The front wings of a drone have flaps nearly a metre long that move ±20°. This piece joins such a flap to its wing under the top skins, and lets it turn. Distances are from the hinge line, positive aft.

- The flap is 972 mm long. Its trailing edge lies 66 mm aft at the inner end and 37 mm at the outer.
- The wing's top skin ends at −0.5, the flap's begins at +0.8.
- Under the wing skin stands a 3 mm upright web, from −12 to −9. The flap's spar stands from +0.8 to +3.8.
- Between the skins and the web and spar below them, 0.6 mm of depth is free, glue included.
- No gap may let air through. Rain, sun through the slit, and constant small movements.
- 120 a year, and one shape for left and right.

Pins or barrels have no room in half a millimetre, and they would leave gaps along the flap. A strip of aramid cloth 0.5 mm thick hinges the whole length and covers the slit too, though sunlight ages aramid, so it must be inspected.

All the bending happens in the 1.3 mm between the skins. At 20° that is a radius of 3.7 mm, and a solid sheet of this thickness would stretch 7% at its surface. Loose fibres bend freely there, so the cloth stays dry over the slit and is wetted with resin only where it is bonded and at its cut edges.

Dry cloth is porous, though: alone, it would let air and rain through along the whole slit. So the 1.3 mm slit is masked while the wing is painted, since paint would stiffen the cloth, and then, with the flap at 0°, filled flush with opaque neutral-cure silicone, which also shades the aramid. The skins' top lies 0.7 mm above the middle of the cloth, so at 20° the filling stretches or shortens there by 0.24 mm, or 19%; a silicone rated for 25% movement bears that. The cloth is then inspected from below, between web and spar, with the flap up.

Forward it reaches to −12, across the full thickness of the web. Aft it runs on under the flap's skin and ends 4 mm before the trailing edge, where the flap becomes too thin. So it is 74 mm wide at the inner end and 45 mm at the outer. The laser cuts this plain four-sided shape, and the other wing uses it turned over.

The part in build123d (millimetres):

```python
"""Front hinge ply. Aramid cloth under the top skins of wing and flap. Silicone fills the slit above it."""

import math
from dataclasses import dataclass
from build123d import *

FACE = 0.4
RESIN = 0.05
FRONT_POD = (
    (0, 0, 242, 242, 242, 2.2, 2.2, 0),
    (25, 31, 234, 241, 253, 2.4, 2.4, 0),
    (110, 54, 237, 249, 273, 2.7, 2.7, 0),
    (220, 52, 251, 273, 296, 2.5, 2.7, 0),
    (270, 47, 260, 283, 300, 2.4, 2.6, 0),
    (330, 30, 273, 285, 293, 2.2, 2.4, 0),
)
FOIL = {1: (0.21, 0.7, 0.78), -1: (0.074, 0.3, 1.6)}
EDGE = FACE + 0.15  # half the trailing edge
INCIDENCE = 3
TIP_CHORD, TIP_LENGTH = 145, 90


@dataclass(frozen=True)
class Wing:
    """A left panel. Its own frame has the trailing edge on X, the chord along -Y and the centre plane at x = 0."""

    name: str
    edge: tuple  # y and z of the trailing edge
    span: float
    root: float  # x of the joint
    root_chord: float
    flap: tuple  # x of its ends
    blend: tuple  # how far the root fillet runs out on the fuselage: ahead, behind, above, below; and how far its nose and its tail rise
    pod: tuple
    pod_end: float  # y of the pod's free end
    way: int  # the pod points aft (1) or forward (-1)
    rotor: tuple  # y and z of the rotor's middle
    tube: tuple  # y and z of the wing tube in the panel
    spar: float  # share of the chord
    nose_rib: float  # x of the rib at the wing tube's outer end
    servo_x: float  # pushrod
    esc_x: float  # middle of the speed controller's bay
    socket: float  # height of the motor mount's socket

    @property
    def end(self):
        return self.span / 2 - TIP_LENGTH

    @property
    def place(self):
        return Location((0, *self.edge), (-INCIDENCE, 0, 0))

    def chord(self, x):
        return self.root_chord + (TIP_CHORD - self.root_chord) * (x - self.root) / (self.end - self.root)


FRONT = Wing("Front", (478, 269), 2820, 260, 274, (285, 1260), (40, 150, 76, 24, 20, 0), FRONT_POD, 15, -1, (130, 201), (-171, 6.2), 0.35, 680, 390, 500, 24)
TOP = 1
PLY = 3
FLAP_SHARE = 0.24
FLAP_GAP = 1.5
HINGE_PLY, WEB_BACK = 0.5, 9  # the rear web stands so far ahead of the hinge


def frame(origin, z=(0, 0, 1), x=None):
    return Location(Plane(origin, x_dir=x, z_dir=z))


def spot(at, *point):
    """A point of that frame, in the frame that holds it."""
    return (at * Pos(*point)).position


def hinge_point(w, x, share=FLAP_SHARE):
    """In the middle of the hinge ply, so far ahead of the trailing edge."""
    slope, ahead = FOIL[TOP][0], share * w.chord(x)
    return Vector(x, -ahead, EDGE + slope * ahead - (FACE + RESIN + HINGE_PLY / 2) * math.hypot(1, slope))


def hinge(w):
    """X along the hinge from the pushrod, Y aft under the flap's top skin."""
    return frame(hinge_point(w, w.servo_x), (0, FOIL[TOP][0], 1), hinge_point(w, w.flap[1]) - hinge_point(w, w.flap[0]))


def flap_ends(w):
    return w.flap[0] + FLAP_GAP, w.flap[1] - FLAP_GAP


w = FRONT
w = w
front = -WEB_BACK - PLY
short = 4
thick = HINGE_PLY

(a, b), (c, d) = ([spot(hinge(w).inverse(), hinge_point(w, x, share)) for x in flap_ends(w)] for share in (FLAP_SHARE, 0))
with BuildPart() as sheet:
    with BuildSketch():
        Polygon((a.X, front), (b.X, front), (d.X, d.Y - short), (c.X, c.Y - short), align=None)
    extrude(amount=thick)

result = sheet.part
```
